- Pivot for a pair of load wheels that rocks about 5° each way in a stacker's support leg.
- All sizes are across the leg, from its middle.
- The leg's walls have 20.5 mm holes and reach from 65 to 85 mm on each side.
- The rocking plates sit between 52 and 62 mm on each side and turn on bronze bushes of 20.02 mm bore, 10 mm long. A 2 mm shim ring lies outside each.
- Load: 8 kN upward, shared by the two plates.
- Each end is closed by a washer of 30 x 2.5 mm and an M10 x 20 screw.
- Nothing but the washers and screw heads may stand out of the leg.
- It must pull out sideways when the wheels are changed.
- Close to the floor, in dry stores; 300 a year.

Each rocking plate puts 4 kN on the pin 57 mm from the middle, and the wall takes it about 18 mm further out. That is 72 Nm, or 92 MPa in a 20 mm pin. The bushes see 20 MPa.

Plain C45 bright bar carries this easily. It is faced to 170 mm, flush with the outside of the leg, and chamfered 1 mm so that it enters the bushes without cutting them. The running surface is ground to 19.96 mm, which leaves 0.06 mm in the bush.

I keep one diameter from end to end. The pin can then go in or out from either side. Both ends are tapped M10, 25 mm deep, for the screws that hold the washers; one of these screws also gives a grip for drawing the pin. Blackening gives light protection without adding size to the ground surface.

CAD program (build123d, mm):

```python
"""Bogie pin, along z; z = 0 on one end, so the middle of the leg is at z = 85."""

import math
from build123d import *

LEG_W = 150
LEG_T = 10
PIN_D = 20
PIN_PLAY = 0.04
BOGIE_PIN_L = LEG_W + 2 * LEG_T


def outline(points, plane=Plane.XY):
    """A face through (u, v) corners; a third number rounds that corner."""
    with BuildSketch() as sketch:
        with BuildLine():
            Polyline(*[p[:2] for p in points], close=True)
        make_face()
        for u, v, radius in [p for p in points if len(p) > 2 and p[2]]:
            fillet(sketch.vertices().sort_by_distance((u, v, 0))[0], radius)
    face = sketch.sketch.face()
    return plane * (face if face.normal_at().Z > 0 else -face)


def rod(diameter, start, end, spots=((0, 0),), plane=Plane.XY, mode=Mode.ADD):
    with Locations(*[plane.location * Pos(u, v, (start + end) / 2) for u, v in spots]):
        Cylinder(diameter / 2, abs(end - start), mode=mode)


def holes(diameter, spots=((0, 0),), start=-3000, end=3000, plane=Plane.XY):
    rod(diameter, start, end, spots, plane, Mode.SUBTRACT)


def chamfered(profile):
    """The (radius, z) corners of a turned profile; a third number breaks that corner."""
    points = []
    for before, (r, z, *size), after in zip(profile[-1:] + profile, profile, profile[1:] + profile[:1]):
        for other in (before, after) if size else ():
            step = size[0] / math.dist((r, z), other[:2])
            points.append((r + (other[0] - r) * step, z + (other[1] - z) * step))
        points += [] if size else [(r, z)]
    return points


def turn(profile):
    revolve(outline(chamfered(profile), Plane.XZ), Axis.Z)


def tapped_ends(thread, start, end):
    holes(thread, start=start, end=start + 2.5 * thread)
    holes(thread, start=end - 2.5 * thread, end=end)


def pin_profile(length, diameter=PIN_D):
    radius = (diameter - PIN_PLAY) / 2
    return [(0, 0), (radius, 0, 1), (radius, length, 1), (0, length)]


length = BOGIE_PIN_L

with BuildPart() as p:
    turn(pin_profile(length))
    tapped_ends(10, 0, length)

result = p.part
```
